- Purpose: shield the cable conduit that runs in an open trough along a painting robot's lower arm.
- Datum: a point on the arm's flat outer face; u across, v along the arm.
- The flat face runs from u −57 to 56 and v −157 to 157. The trough in it is about 98 mm wide and open at both ends, where the conduit enters and leaves.
- Six M4 threads in the face: u ±48, at v −105, 20 and 145.
- The conduit's clips end 2.6 mm below the face.
- A hand may lean on the middle with 200 N, and must not press the cover onto the clips.
- Wet overspray; taken off for cable repairs.
- 300 a year.

A flat sheet is enough here, since the trough's side walls support it and the ends must stay open. The cover is 110 x 310 mm with 6 mm corners, just inside the edges of the machined face, so nothing catches on it.

Thickness follows from the hand load. Take a strip 100 mm wide in 2 mm steel across the 98 mm trough. Under 200 N it bends 0.28 mm and sees about 73 MPa. In 1 mm sheet the same strip would bend 2.2 mm and nearly touch the clips.

DC01 sheet is laser-cut in one operation, with six 4.5 mm holes for the M4 screws, and painted against overspray. There are no bends, so it needs no tooling and a depot can replace a dented one cheaply.

The part in build123d (millimetres):

```python
"""Arm cover."""

from build123d import *

CLEAR = {3: 3.4, 4: 4.5, 5: 5.5, 6: 6.6, 8: 9, 10: 11, 12: 13.5, 16: 18}
COVER_W = 110
COVER_L = 310
COVER_T = 2


def grid(us, vs):
    return [(u, v) for k, u in enumerate(us) for v in (vs if k % 2 == 0 else vs[::-1])]


COVER_POINTS = grid((-48, 48), (-105, 20, 145))

with BuildPart() as cover:
    with BuildSketch():
        RectangleRounded(COVER_W, COVER_L, 6)
        with Locations(*COVER_POINTS):
            Circle(CLEAR[4] / 2, mode=Mode.SUBTRACT)
    extrude(amount=COVER_T)

result = cover.part
```
